At the front right corner of a 625 kg driverless sweeper, a bracket holds a guard roller that fends off walls, with a laser scanner on top. Measure from the roller's upright axis and its mid-height. The roller is 108 mm across, 31.6 thick, and turns on a 12 mm m6 pin, 65 long.

The chassis offers a flat tube face 80 behind the axis, from -34 to +26 high, ending 30 outboard. M8 screws come forward through it, 10 outboard, at heights -17 and +9, and stand out 10 mm. A side rail ends 92 behind the axis, its face 40 outboard. The scanner, 90 across, sits at height +34, centred 12 behind and 7 inboard, with M4 threads 20 to each side of its centre. At full drive the machine can push 2.5 kN against the roller, from ahead or the side. 300 a year.

The load comes from two directions and three units must stay in line, so this is one block of 6061-T6, milled and powder coated. At 300 a year a casting would still need most of the same machining.

Two arms, each 18 mm thick, leave a 32 mm slot for the roller. Corner radii of 10.5 mm let a 20 mm cutter make it. The arms end 38 mm ahead of the axis, so the roller stands 16 mm proud and touches first. Both arms are bored 11.98 mm, and the pin holds by its press fit.

A side push of 2.5 kN gives 200 N m at the chassis face. That face runs 64 mm inboard, 74 mm from the M8 threads, so an inward push loads each screw with only 1.35 kN. The threads are 13 mm deep in an 18 mm web.

The scanner's screws go in from below, through 8.5 mm counterbores that leave 9 mm of metal. A tongue runs back to 2 mm from the rail's end and closes the corner. Outer edges are rounded 3 mm.

CAD program (FreeCAD, mm):

```python
"""Front right fork."""

import math
import FreeCAD as App
import Part
from FreeCAD import Vector


def both(half):
    return -half, half


PITCH = {3: 0.5, 4: 0.7, 5: 0.8, 6: 1, 8: 1.25, 10: 1.5, 12: 1.75}
CLEAR = {3: 3.4, 4: 4.5, 5: 5.5, 6: 6.6, 8: 9, 10: 11, 12: 13.5}
REAR_X = -437
FRONT_X = 978
BELT_X = (-395, 966)
GUARD_X, GUARD_Y, GUARD_D, FORK_Z, FORK_SLOT = (-532, 1058), 520, 108, (405, 473), (423, 455)
SENSOR_X = (-511, 1046)
SENSOR_Y = 513
FORK_ROUND = 3
FORK_BOLTS = [(530, 422), (530, 448)]
COUNTERBORE = (8.5, 9)
FORK_BORE = 11.98  # a stock undersize reamer: the upright pin hangs by its press fit alone


def outline(points, radius=0):
    """A polygon; a third number rounds that corner, or radius all of them."""
    corners, ends, edges = [Vector(p[0], p[1], 0) for p in points], [], []
    for k, (p, here) in enumerate(zip(points, corners)):
        r = p[2] if len(p) > 2 else radius
        if not r:
            ends.append((here, here))
            continue
        back = (corners[k - 1] - here).normalize()
        on = (corners[(k + 1) % len(points)] - here).normalize()
        half = back.getAngle(on) / 2
        start = here + back * (r / math.tan(half))
        middle = here + (back + on).normalize() * (r * (1 / math.sin(half) - 1))
        end = here + on * (r / math.tan(half))
        ends.append((start, end))
        edges.append((k, Part.Arc(start, middle, end).toShape()))
    arcs = dict(edges)
    loop = []
    for k, (start, end) in enumerate(ends):
        if k in arcs:
            loop.append(arcs[k])
        following = ends[(k + 1) % len(ends)][0]
        if (following - end).Length > 1e-6:
            loop.append(Part.LineSegment(end, following).toShape())
    return Part.Face(Part.Wire(loop))


def patch(u, v, radius=0):
    """The rectangle between two values of each coordinate."""
    return outline([(u[0], v[0]), (u[1], v[0]), (u[1], v[1]), (u[0], v[1])], radius)


def holes(shape, d, centres, start, end):
    """Upright holes at (X, Y) between two heights."""
    for x, y in centres:
        shape = shape.cut(Part.makeCylinder(d / 2, end - start, Vector(x, y, start)))
    return shape


def blind_taps(shape, d, centres, mouth, floor):
    """Threads from mouth to floor along +X, with the tap drill three pitches deeper."""
    drill = round(d - PITCH[d] + 0.01, 1)
    for y, z in centres:
        shape = shape.cut(Part.makeCylinder(d / 2, floor - mouth, Vector(mouth, y, z), Vector(1, 0, 0)))
        shape = shape.cut(Part.makeCylinder(drill / 2, 3 * PITCH[d], Vector(floor, y, z), Vector(1, 0, 0)))
    return shape


def fork_back(end):
    """The x of the face that sits on the end tube, and the y of the tongue's inner face, which clears the tube's end by 3."""
    return (2 * end - 1) * ((REAR_X, FRONT_X)[end] - GUARD_X[end]), 33


def fork_gap():
    gap = patch((-GUARD_D / 2 - 8, 70), both((FORK_SLOT[1] - FORK_SLOT[0]) / 2), 10.5)
    gap.rotate(Vector(0, 0, 0), Vector(1, 0, 0), 90)
    gap.translate(Vector(0, -80, 0))
    return gap.extrude(Vector(0, 160, 0))


def corner_fork(end):
    """About the guard roller's axis and the slot's middle, for the left side at the front and the right side at the rear; +x points away from the chassis."""
    out = 2 * end - 1
    (back, seat_y), (low, high) = fork_back(end), [z - sum(FORK_Z) / 2 for z in FORK_Z]
    tongue = out * (BELT_X[end] - GUARD_X[end]) + 2
    profile = outline([(back, -64), (back + 18, -64, 8), (-8, -38, 20), (38, -38, 37), (38, 38, 37), (-30, 38, 20), (-62, 46, 20), (tongue, 46, 4), (tongue, seat_y), (back, seat_y)])
    profile.translate(Vector(0, 0, low))
    fork = profile.extrude(Vector(0, 0, high - low))
    rims = [e for e in fork.Edges
            if abs(abs(e.CenterOfMass.z) - high) < 0.01
            and abs(e.CenterOfMass.x - back) > 0.01
            and abs(e.CenterOfMass.y - seat_y) > 0.01]
    fork = fork.makeFillet(FORK_ROUND, rims)
    fork = fork.cut(fork_gap())
    fork = holes(fork, FORK_BORE, [(0, 0)], low, high)
    fork = blind_taps(fork, 8, [(y - GUARD_Y, z - sum(FORK_Z) / 2) for y, z in FORK_BOLTS], back, back + 13)
    fork = holes(fork, COUNTERBORE[0], sensor_seats(end), low, high - COUNTERBORE[1])
    fork = holes(fork, CLEAR[4], sensor_seats(end), low, high)
    return fork


def sensor_seats(end):
    return [((2 * end - 1) * (SENSOR_X[end] - GUARD_X[end]), SENSOR_Y - GUARD_Y + d) for d in both(20)]


shape = corner_fork(1)

other_hand = shape.mirror(Vector(0, 0, 0), Vector(0, 1, 0))

result = other_hand
Part.show(result)
```
